- Drive wheel of an 11 kg robotic mower, outdoors on wet grass; 60,000 a year.
- Axial datum: the shaft's shoulder, 15 mm in diameter, with outward positive. From there a hexagon 12 mm across flats runs 25.7 mm, followed by an M8 thread to 38 mm.
- A 16 mm washer and an M8 lock nut clamp the wheel against the shoulder.
- A rubber cap plugs a 28 mm bore in the outer face to keep dirt off the nut.
- A soft tread of TPE will be moulded round the wheel: 28 mm wide, centred 25 mm from the datum, 208 mm across under its lugs. It needs at least 4 mm of rubber and must not creep round or slide off.
- Worst loads: 110 N radially, 7 N·m of drive torque.

A bead, 3 mm wide and 1.5 mm high round the middle of the 196 mm rim, keeps the tread from sliding off and leaves 4.5 mm of rubber over it. Only the moulded bond stops the tread creeping round: 7 N·m is 0.004 MPa over the rim. The mould parts at the bead.

I mould the wheel in PP, which is tough and unaffected by wet grass. It must be a UV-stabilised grade, as plain PP turns brittle in the sun. A 3.5 mm web joins hub and rim, with eight 3 mm ribs behind it. Eight pockets in the outer face, with floors 14 mm below the rim's edge, stiffen the web without thick sections.

The hexagon bore runs 26 mm, 0.3 mm more than the shaft's hexagon, so that the nut clamps the wheel. But the shoulder bears on at most 46 mm² of PP round the bore, which yields at about 1.4 kN, and an M8 nut can pull several times that. The shoulder then sinks in until the washer meets the end of the shaft's hexagon, after 0.3 mm at most. The wheel can't come off, but the clamp will slacken as the PP creeps. If all of it bears, 7 N·m presses its flats with about 11 MPa at the corners. It is 12.05 mm across in the middle and opens slightly toward both ends for draft, so the middle bears first; that fit needs an endurance test, which must also show that the wheel doesn't rock on the shaft once the clamp has slackened. The washer and nut sit in the 28 mm bore, whose floor is 13 mm below the face, under the cap.

The part in build123d (millimetres):

```python
"""Wheel. z points outward; the shaft's shoulder, the brief's datum, lies at z = 18."""

import math
from build123d import *

DRAFT = 1
WHEEL_X = 195
WHEEL_W = 28
WHEEL_RIM_R = 98
SPOKES = 8
POCKET = [(40, -5, 3), (86, -22, 7), (86, 22, 7), (40, 5, 3)]
SOCKET_X = 152
SHAFT_HEX = 12
SHAFT_SHOULDER = 18
HUB_END = 44
WHEEL_MID, NUT_WELL = WHEEL_X - SOCKET_X, 28
UP = Vector(0, 0, 1)


def tan(degrees):
    return math.tan(math.radians(degrees))


def polar(r, degrees, centre=(0, 0)):
    return centre[0] + r * math.cos(math.radians(degrees)), centre[1] + r * math.sin(math.radians(degrees))


def circle_of(r, count, start=0, centre=(0, 0)):
    return [polar(r, start + 360 * k / count, centre) for k in range(count)]


def oblong(width, length, r=0, at=(0, 0)):
    return [(at[0] + i * width / 2, at[1] + j * length / 2, r) for i, j in ((1, -1), (1, 1), (-1, 1), (-1, -1))]


def moved(a, b, c, by):
    """The corner b (x, y, radius) between a and c, moved to the right of its way."""
    u, v = (Vector(q[0] - p[0], q[1] - p[1]).normalized() for p, q in ((a, b), (b, c)))
    p = Vector(*b[:2]) + (u + v).cross(UP) * (by / (1 + u.dot(v)))
    return p.X, p.Y, b[2] and max(b[2] + by * math.copysign(1, u.cross(v).Z), 0.3)


def grown(corners, by):
    """An outline, given anticlockwise, moved outward."""
    return [moved(a, b, c, by) for a, b, c in zip(corners[-1:] + corners[:-1], corners, corners[1:] + corners[:1])]


def outline(corners, z=0.0):
    """The wire through corners (x, y, radius)."""
    edges, turns = [], []
    for a, b, c in zip(corners[-1:] + corners[:-1], corners, corners[1:] + corners[:1]):
        p = Vector(*b[:2], z)
        u, v = ((Vector(*q[:2], z) - p).normalized() for q in (a, c))
        r, half = b[2] if len(b) > 2 else 0, math.radians(u.get_angle(v)) / 2
        turns.append((p + u * (r / math.tan(half)), p + (u + v).normalized() * (r / math.sin(half) - r), p + v * (r / math.tan(half))) if r else (p,))
    for turn, following in zip(turns, turns[1:] + turns[:1]):
        edges += [Edge.make_three_point_arc(*turn)] if len(turn) == 3 else []
        edges.append(Edge.make_line(turn[-1], following[0]))
    return Wire(edges)


def slab(corners, z0, z1, grow=0.0, draft=DRAFT):
    """An outline at z0, drawn to z1 and narrowing on the way."""
    if not draft:
        return Solid.extrude(Face(outline(grown(corners, grow), z0)), (0, 0, z1 - z0))
    return Solid.make_loft([outline(grown(corners, grow), z0), outline(grown(corners, grow - abs(z1 - z0) * tan(draft)), z1)], ruled=True)


def rib(a, b, z0, z1, t=2.0):
    """A rib from a to b in plan, t thick at its root z0."""
    way = math.degrees(math.atan2(b[1] - a[1], b[0] - a[0]))
    return Pos((a[0] + b[0]) / 2, (a[1] + b[1]) / 2) * Rot(Z=way) * slab(oblong(math.dist(a, b), t), z0, z1, draft=0.7)


def profile(corners):
    """A half section (r, z, radius), to be revolved about z."""
    return Plane.XZ * Face(outline(corners))


def turned(corners):
    return Solid.revolve(profile(corners), 360, Axis.Z)


def wheel_web(depth):
    """The outer face of the wheel, or what lies so far under it."""
    face = WHEEL_MID + WHEEL_W / 2
    return [(NUT_WELL / 2 + 1, face - depth), (34, face - depth), (92, face - 3 - depth), (WHEEL_RIM_R - 1, face - 3 - depth)]


def wheel_pockets(grow):
    face = WHEEL_MID + WHEEL_W / 2
    return [Rot(Z=360 * (k + 0.5) / SPOKES) * slab(POCKET, face - 14 - grow, face + 1, grow - 3, -12) for k in range(SPOKES)]


inner, face, rim, well = WHEEL_MID - WHEEL_W / 2, WHEEL_MID + WHEEL_W / 2, WHEEL_RIM_R, NUT_WELL / 2
with BuildPart() as wheel:
    # web, rim with the bead that keys the tread, and hub
    revolve(profile([(0, SHAFT_SHOULDER), (10, SHAFT_SHOULDER), (10.4, HUB_END - 3.5), (well + 3, HUB_END - 3.5), (well + 3.3, face - 3.5), *wheel_web(3.5)[1:3],
                     (rim - 3.7, face - 6.5), (rim - 3.2, inner), (rim - 0.3, inner), (rim, WHEEL_MID - 1.5), (rim + 1.5, WHEEL_MID - 1.5), (rim + 1.5, WHEEL_MID + 1.5),
                     (rim, WHEEL_MID + 1.5), (rim - 0.3, face), (rim - 3.2, face), (rim - 3.7, face - 3), *wheel_web(0)[2:0:-1], (well, face), (well - 0.2, HUB_END), (0, HUB_END)]), Axis.Z)
    under = turned([(0, 0), (rim - 1, 0), *wheel_web(1.7)[::-1], (well + 1, HUB_END - 1.7), (0, HUB_END - 1.7)])
    spokes = [rib(polar(9, a), polar(rim - 2, a), face, inner + 1, 3) for a in range(0, 360, 360 // SPOKES)]
    add(Compound(spokes) & under)
    add(Compound(wheel_pockets(3)) & under)
    add(wheel_pockets(0), mode=Mode.SUBTRACT)
    hexagon = [(*at, 0) for at in circle_of((SHAFT_HEX + 0.05) / math.sqrt(3), 6)]
    add([slab(hexagon, (SHAFT_SHOULDER + HUB_END) / 2, end, draft=-0.55) for end in (SHAFT_SHOULDER, HUB_END)], mode=Mode.SUBTRACT)

result = wheel.part
```
